A welding-return terminal sticks out from the side of a machine housing, and someone will lay a spanner across it. We need a box over it.

Take the terminal's centre on the vertical wall as datum. Its insulated body is 32 mm across and 20 high, and the M10 stud ends 38 mm from the wall. Two M5 threads lie 58 mm above and below. The work lead, 22 mm thick, comes up from below, 33 mm toward the machine's front and 17 mm off the wall. It passes a rubber grommet made for a 30 mm hole in a 4 mm panel.

The box must come off while the lead stays connected. It meets spatter and knocks. 150 a year.

Knocks and spatter call for a metal box without seams, and at 150 a year a sand pattern pays. A356 runs well into a 4 mm wall, which is also what the grommet needs.

The box is 120 x 84 mm outside at its open edge, 113 x 77 at the roof, and 128 deep. Inside, the body of the terminal has 21 mm to the nearest wall, and the stud ends 86 mm below the roof, so a lug and its lead have room to turn.

The 30 mm grommet hole in the lower wall runs out to the open edge as a slot. With its two screws out, the box lifts straight off over the lead.

A strip 28 mm wide extends 24 mm beyond the box at top and bottom and takes the M5 screws, where a key reaches them from the front. It is 7 mm thick, and spot-faced to 5 mm under the screw heads. Apart from these seats, their drilled holes and the milled joint face, the box stays as cast, under paint.

With parallel walls, a pattern 128 mm deep would tear the sand as it is drawn. So the walls have 1.5 degrees of draft inside and out, narrowing toward the roof. That takes 3.4 mm a side at the roof and 0.6 mm beside the top of the terminal's body, and leaves the wall at 4 mm. The edges of the strip and the sides of the slot have the same draft; the slot widens toward the open edge, so the grommet still finds its 30 mm.

The model, in OpenSCAD:

```openscad
// Return box, drawn with the wall as its floor.
//
// The origin is the terminal's centre on the wall; z points away from the wall, y up it, and -x toward the machine's front.

$fn = 96;
eps = 0.01;

STOCK = 3;  // machining allowance on castings
COVER_WALL = 4;
DRAFT = 1.5;  // degrees, for the sand pattern
CLEARANCE = 5.5;  // M5
HEAD = 8.5;  // ISO 4762

RETURN_BOX_SCREWS = [[0, -58], [0, 58]];
GRIP = 5;
GROMMET_HOLE = 30;
GROMMET_X = -33;
GROMMET_Z = 17;

// the draft sharpens the corners toward the roof, where the inner ones must still take its round
shape = [60, 42, 11];  // half width, half height, corner radius
high = 128;

// A block whose sides lean in toward the end; edge rounds the rim of that end.
module slab(u, v, radius, start, end, edge=0) {
    centre = radius - (end - edge - start) * tan(DRAFT) - edge / cos(DRAFT);
    steps = 24;
    rim = edge > 0
        ? [for (i = [0:steps])
            let (a = DRAFT + (90 - DRAFT) * i / steps)
            [centre + edge * cos(a), end - edge + edge * sin(a)]]
        : [[centre, end]];

    hull()
        for (x = [-1, 1], y = [-1, 1])
            translate([x * (u - radius), y * (v - radius), 0])
                rotate_extrude()
                    polygon(concat([[0, start], [radius, start]], rim, [[0, end]]));
}

// The work lead comes in from below; the box lifts off over it.
module grommet_slot() {
    half = GROMMET_HOLE / 2;
    lean = (GROMMET_Z + STOCK) * tan(DRAFT);

    translate([GROMMET_X, -35, 0])
        rotate([90, 0, 0])
            linear_extrude(10) {
                translate([0, GROMMET_Z])
                    circle(d=GROMMET_HOLE);
                polygon([[-half - lean, -STOCK], [half + lean, -STOCK], [half, GROMMET_Z], [-half, GROMMET_Z]]);
            }
}

module screw_holes() {
    for (p = RETURN_BOX_SCREWS)
        translate([p[0], p[1], 0]) {
            translate([0, 0, GRIP])
                cylinder(d=ceil(HEAD * 1.12), h=STOCK + 0.5);
            translate([0, 0, -1])
                cylinder(d=CLEARANCE, h=GRIP + 1 + eps);
        }
}

difference() {
    union() {
        slab(shape[0], shape[1], shape[2], -STOCK, high, edge=3);
        slab(14, 66, 5, -STOCK, GRIP + 2);
    }
    slab(shape[0] - COVER_WALL, shape[1] - COVER_WALL, shape[2] - COVER_WALL, -STOCK, high - COVER_WALL, edge=3);
    grommet_slot();

    // joint face
    translate([-61, -67, -STOCK - 0.5])
        cube([122, 134, STOCK + 0.5]);

    screw_holes();
}
```
